- Keeps fingers out of the slot through which two neck ribs enter a robot's ball-shaped head.
- Datum: the ball's middle. The shell's inside radius is 214, and it nods ±15° about the level left-right axis. The shield stands still.
- The slot is 76 wide. At rest it runs from 16 to 65° behind straight down. A second shield covers what lies behind the ribs; this one covers what lies before them.
- The ribs are 12 thick, 26 to each side. Their front edges cross the shell's inside about 128 behind the middle.
- Each rib has a nose inside the ball: an upright face 84 behind the middle, with a level M4 thread 167 below it.
- It is fitted through the ball's open front, with a long driver.
- Load: a finger pushing with 50 N.
- 1,000 a year.

The head turns about the ball's middle, so a shield that is part of a smaller ball keeps the same gap at every angle. With an outside radius of 212.5 it lies 1.5 mm behind the shell, too narrow for a finger.

It is 92 mm wide, about 8 more than the slot on each side. It starts almost straight below the middle, where the slot's front end arrives at full nod, and ends about 122 mm back, just before the ribs.

Two lugs, 16 mm wide and 3 thick, lie against the ribs' noses, and their screws go in level from the front. Each lug has two triangular webs, which reach 40 mm forward; with their draft they are 1.3 mm thick at the top and about 2.1 mm at the foot. From there 50 N at the front edge acts on a lever of about 42 mm: 2,100 / 96 = 22 MPa in the 2.5 mm wall, well within PC-ABS.

It is injection moulded and drawn straight down. The level screw holes lie across that draw, so they are drilled in a jig, which saves slides.

CAD program (CadQuery, mm):

```python
"""Lower neck shield."""

import math
import cadquery as cq

CLEAR = {2: 2.4, 3: 3.4, 4: 4.5, 5: 5.5, 6: 6.6, 12: 12.5}
WALL = 3.0
COVE = WALL / 2
RIB_X = 26
RIB_NOSE = 84
AXIS_Z = 970
SHIELD_R = 210
LOW_SHIELD, LOW_LUG, LOW_SCREW_Z = (92, 121, 8, 0, 62), (16, 3, 7), 803  # its lugs are screwed to the ribs' noses from the open front
LOW_WEB = (40, 1.5)  # length and thickness


def polar(r, angle):
    return r * math.cos(math.radians(angle)), r * math.sin(math.radians(angle))


def lying_globe(r, low=-66, high=66):
    """The slice of a ball between two latitudes, its axis along x."""
    rays = [polar(r, low + (high - low) * k / 24) for k in range(25)]
    arc = [(s, -c) for c, s in rays]
    return (
        cq.Workplane("XZ")
        .spline(arc, tangents=[rays[0], rays[-1]])
        .lineTo(arc[-1][0], 0)
        .lineTo(arc[0][0], 0)
        .close()
        .revolve(360, (0, 0), (1, 0))
    )


def half_lug(z, grow):
    """The right half of a lug's section with its web, moved outward by grow."""
    w, t, _ = LOW_LUG
    reach, web = LOW_WEB
    nose, tip, cove = 1 + grow, 0.6 + grow, COVE - grow
    outer, inner = w / 2 + grow, w / 2 - web - grow
    return (
        cq.Workplane("XY", origin=(0, RIB_NOSE, z))
        .moveTo(0, grow)
        .hLineTo(outer - nose)
        .tangentArcPoint((nose, -nose))
        .vLineTo(-reach - grow + tip)
        .tangentArcPoint((-tip, -tip))
        .hLineTo(inner + tip)
        .tangentArcPoint((-tip, tip))
        .vLineTo(-t - grow - cove)
        .tangentArcPoint((-cove, cove))
        .hLineTo(0)
        .close()
        .val()
    )


def lower_shield_moulding():
    """Its zero lies at the head's middle. Two webs brace each lug."""
    (w, t, above), z = LOW_LUG, LOW_SCREW_Z - AXIS_Z
    top = z + above
    spread = (top + SHIELD_R) * math.tan(math.radians(0.6))
    half = cq.Solid.makeLoft([half_lug(top, -0.1), half_lug(-SHIELD_R, spread - 0.1)], True)
    slope = (
        cq.Workplane("YZ")
        .polyline([(RIB_NOSE - t, top), (RIB_NOSE + 1, top), (RIB_NOSE + 1, -SHIELD_R), (RIB_NOSE - 52, -SHIELD_R)])
        .close()
        .extrude(50, both=True)
    )
    lug = cq.Workplane(obj=half).mirror("YZ", union=True).intersect(slope)

    width, height, r, x0, y0 = LOW_SHIELD
    body = (
        cq.Workplane(cq.Plane((x0, y0, 50 - SHIELD_R), (1, 0, 0), (0, 0, -1)))
        .sketch()
        .rect(width, height)
        .vertices()
        .fillet(r)
        .finalize()
        .extrude(55, taper=0.6)
        .intersect(lying_globe(SHIELD_R + 2.5))
        .cut(lying_globe(SHIELD_R))
    )
    for x in (-RIB_X, RIB_X):
        body = body.union(lug.translate((x, 0, 0)).intersect(lying_globe(SHIELD_R + 1)))

    # the inside is the only face with the lugs' outlines in it
    inside = next(f for f in body.faces().vals() if f.innerWires())
    body = body.newObject([e for wire in inside.innerWires() for e in wire.Edges()]).fillet(1)

    holes = (
        cq.Workplane("XZ", origin=(0, RIB_NOSE - t, z))
        .pushPoints([(-RIB_X, 0), (RIB_X, 0)])
        .circle(CLEAR[4] / 2)
        .extrude(8, both=True)
    )
    return body.cut(holes)


result = lower_shield_moulding()
```
